Seven display spikes on a show wheel must pull out by hand and yet stay in when the wheel is turned over. The peg joins a spike to the wheel. Measured from the tread's surface, the spike has a blind bore outward, 9.1 mm across and 20 mm deep, in ABS. Inward, a reamed blind socket of 9 mm, also in ABS, has its mouth 9 mm down and its floor 28.4 mm down; the first 1.7 mm of it is countersunk, and a groove lets air out. The spike's tip stands 81 mm above the tread and may be knocked sideways with 20 N. A pull of about 10 N should free it. Indoor use, seven pegs a year.

The knock decides the material. Where the socket first grips, 10.7 mm down, the moment is 20 N × 92 mm = 1.8 N m. At the O-ring's groove, 16 mm down, about 1.05 N m of it is left on a 6.5 mm core: 1050 / 27 = 39 MPa. A printed plastic peg could part between its layers at that stress; 6061 aluminium has a wide margin. It is a plain turned part, 44 mm long.

The outer 20 mm fills the spike's bore, with 0.2 mm of play for epoxy. The inner end goes 24 mm down, 15 mm of it in the socket, and stops 4.4 mm short of the floor, so the spike seats on the tread and not on its peg.

An O-ring of 6.5 × 1.5 mm gives the grip. Its groove is 6.5 mm in diameter and 2 mm wide, 17 mm down, in the parallel part of the socket. The cord is squeezed from 1.5 to 1.25 mm. The pull that results has to be tried. A 1 mm chamfer leads the peg in.

The model, in CadQuery:

```python
"""Spike peg."""

import cadquery as cq

LEAD = 0.4  # lead-in chamfer
PEG_D = 8.9
PEG_IN = 20
PEG_OUT = 24
GROOVE_D = 6.5
GROOVE_W = 2
GROOVE_Z = -17

r, g = PEG_D / 2, GROOVE_W / 2

# The outline (radius, height) of a round piece.
result = (
    cq.Workplane("XZ")
    .polyline([(0, -PEG_OUT), (r - 1, -PEG_OUT), (r, 1 - PEG_OUT), (r, GROOVE_Z - g), (GROOVE_D / 2, GROOVE_Z - g), (GROOVE_D / 2, GROOVE_Z + g),
               (r, GROOVE_Z + g), (r, PEG_IN - LEAD), (r - LEAD, PEG_IN), (0, PEG_IN)])
    .close()
    .revolve(360, (0, 0, 0), (0, 1, 0))
)
```
